We have an open bore in the side of a robot's wrist, where the cast aluminium cheek is screwed to a gear unit. Close it against coolant and swarf, for good: it only comes out if the gear unit does.

Datum is the floor of a round recess in the cheek, 128 mm across and 10 mm deep. In its middle is the bore, 70 mm H7 and 20 mm deep; the gear unit's spigot fills the last 4 mm. Round it stand fourteen M8 cap screws on a 102 mm circle, heads 13 mm across, which a socket key must still reach. Nothing may stand out beyond the cheek's face. No load, apart from the wrist's quick stops. 1,200 a year.

A plain press-in plug needs no screws and no seal. Its diameter is 70.06 mm, so it is tight in the H7 bore all round. Aluminium matches the cheek, so the fit stays the same as the wrist warms up.

The plug is 10 mm long and ends 6 mm short of the gear unit's spigot, so it can't push on the gear unit as it goes in. A head of 74 mm gives a 2 mm shoulder that stops it on the recess's floor. The screw heads begin at 89 mm diameter, which leaves them free for the key. At 9 mm high the head stays 1 mm below the cheek's face.

It is turned from both sides, with 0.8 mm chamfers that also start the plug in the bore, and painted on the head only. The plug is masked, as a coat of 0.05 mm would add 0.1 mm to its diameter and spoil the fit.

CAD program (CadQuery, mm):

```python
"""Pitch cap."""

import cadquery as cq

CAP_TIGHT = 0.06
SPIGOT = 70  # of reducer A5
PITCH_CAP = (74, 9, 10)  # head, its height, plug

head, height, plug = PITCH_CAP

cap = cq.Workplane("XY").circle(head / 2).extrude(height).faces(">Z").edges().chamfer(0.8)
cap = cap.union(
    cq.Workplane("XY").circle((SPIGOT + CAP_TIGHT) / 2).extrude(-plug).faces("<Z").edges().chamfer(0.8)
)

result = cap
```
